An outdoor robot's drive wheel slides onto a keyed shaft, and one central bolt keeps it there. This part goes under the bolt's head.

- Bolt: M8 hexagon, 13 mm across flats, clamping with up to 8 kN.
- The hub's bore is 20 mm, with a 6 mm wide keyway that reaches 12.8 mm from the axis and is open at the face.
- The shaft ends 1 mm below the hub's face, so it gives no support.
- The face is the floor of a recess, 34 mm across.
- Wet grass and mud; the wheel comes off for tyre repairs.
- Two wheels, so two pieces.

A standard M8 washer is 16 mm across and would drop into the 20 mm bore. A large one, 24 mm across, would not even cover the keyway. At 30 mm this washer laps the keyway's end by 2.2 mm and still has 2 mm of room all round in the recess.

It must bridge the bore by itself. With 8 kN at the edge of the bolt's head and support at the edge of the bore, 3.5 mm further out, the ring bends at roughly 8,000 × 3.5 / (2π × 28.7 mm³) = 155 MPa on average over its section when 4 mm thick, and more at the hole's edge. At 2 mm it would see four times that, and dish.

So it is a plain 30 × 8.5 × 4 ring, turned and parted off from 11SMnPb30 bar, with both outer edges chamfered, then zinc plated.

The model, in CadQuery:

```python
"""Hub washer."""

import cadquery as cq


def make_sleeve(bore, outside, length, edge=0.3):
    return (
        cq.Workplane("XY")
        .circle(outside / 2)
        .extrude(length)
        .edges("%CIRCLE")
        .chamfer(edge)
        .faces(">Z")
        .workplane()
        .hole(bore)
    )


result = make_sleeve(8.5, 30, 4)
```
